A loading robot needs a footing that spreads its tilting load over a workshop's concrete floor. 300 a year.

Positions are from the robot's upright axis, x forward:
- The robot's foot stands on top. Four M20 screws at x = 200 and -170, y = ±232 reach 24 mm below its face.
- Two 12 mm dowels at x = 130, y = ±232 stand 16 mm deep and must sit tight.
- A plug guard is held by M6 screws at x = -325 and -395, y = ±261, reaching 10 mm down.
- An emergency stop tilts the robot with 9.3 kN m in any direction. M16 floor anchors take it, at no more than 7 kN each.
- The floor may be uneven, so the footing must be levelled before anchoring.
- It stays within 1.1 m square and under 200 kg. Coolant drips on it.

The tilt can come from any side, so I want anchors on a circle. Eight on a diameter of 824 each see 4 x 9.3 / (8 x 0.824) = 5.6 kN. An octagon, 980 across its flats, puts each anchor toward a corner and needs less steel than a square.

S235 plate, laser-cut, is enough. The M20 threads set the thickness: 25 mm gives all 24 mm of screw a thread, 1.2 times its diameter, and the plate weighs 155 kg. The anchor holes are 18 mm. Outside them, on a circle of 894, eight M12 threads go right through for jack screws that level the plate. The screws must not carry the robot: the tilt alone puts 4 x 9.3 / (8 x 0.894) = 5.2 kN on one tip of some 80 mm2, or 65 MPa, and floor concrete is good for about 25. So the gap under the levelled plate is filled with non-shrink mortar, with the M20 threads taped shut from below. Once it has set, the jack screws are backed off and the anchors tightened.

Threads and dowel holes are made in one jig, so they agree with the foot. The dowel holes are blind and reamed 0.03 mm under 12, to grip. The corners are rounded to 12 mm, and paint keeps the coolant off.

The part in CadQuery (millimetres):

```python
"""Floor plate. Its underside is z = 0. The robot faces the plate's -y: the brief's x is -y here, and its y is x."""

import math
import cadquery as cq

PLATE_THICK = 25
TIGHT = 0.03
DRILL_POINT = 140


def polar(radius, angle):
    return radius * math.cos(math.radians(angle)), radius * math.sin(math.radians(angle))


def circle_of(count, diameter):
    return [polar(diameter / 2, 180 / count + k * 360 / count) for k in range(count)]


def rise(run, angle):
    return run * math.tan(math.radians(angle))


def spun(points):
    """The solid that an outline of (r, z) gives about z."""
    return cq.Workplane("XZ").polyline(points).close().revolve(360, (0, 0, 0), (0, 1, 0)).val()


def blind_hole(d, depth):
    """A drilled hole's tool, with its mouth at z = 0."""
    r = d / 2
    return spun([(0, 0), (r, 0), (r, -depth), (0, -depth - rise(r, 90 - DRILL_POINT / 2))])


def tapped_hole(d, depth, core_d, core_depth):
    """A blind thread's tool, with its tap drill's hole below."""
    r, core = d / 2, core_d / 2
    tip = rise(core, 90 - DRILL_POINT / 2)
    return spun([(0, 0), (r, 0), (r, -depth), (core, -depth), (core, -core_depth), (0, -core_depth - tip)])


PLATE_FLATS, ANCHOR_CIRCLE = 980, 824
PLATE_CORNERS = PLATE_FLATS / math.cos(math.radians(22.5))
ANCHOR_D = 18
JACK_D = 12
FOOT_THREAD_D = 20
PLATE_DOWEL_HOLE = blind_hole(12 - TIGHT, 16.5)  # blind, and reamed under size to grip the dowels
GUARD_THREAD = tapped_hole(6, 12, 5, 14)

plate = (
    cq.Workplane("XY")
    .polyline(circle_of(8, PLATE_CORNERS))
    .close()
    .extrude(PLATE_THICK)
    .edges("|Z")
    .fillet(12)
)

# Through holes: anchors, jack screws and the foot's threads
plate = (
    plate.faces(">Z").workplane(origin=(0, 0, 0))
    .pushPoints(circle_of(8, ANCHOR_CIRCLE))
    .hole(ANCHOR_D)
)
plate = (
    plate.faces(">Z").workplane(origin=(0, 0, 0))
    .pushPoints(circle_of(8, ANCHOR_CIRCLE + 70))
    .hole(JACK_D)
)
plate = (
    plate.faces(">Z").workplane(origin=(0, -15, 0))
    .rarray(464, 370, 2, 2)
    .hole(FOOT_THREAD_D)
)

# Blind holes: the guard's threads and the foot's dowels
plate = (
    plate.faces(">Z").workplane(origin=(0, 360, 0))
    .rarray(522, 70, 2, 2)
    .eachpoint(GUARD_THREAD, useLocalCoordinates=True, combine="cut")
)
plate = (
    plate.faces(">Z").workplane(origin=(0, 0, 0))
    .pushPoints([(232, -130), (-232, -130)])
    .eachpoint(PLATE_DOWEL_HOLE, useLocalCoordinates=True, combine="cut")
)

result = plate
```
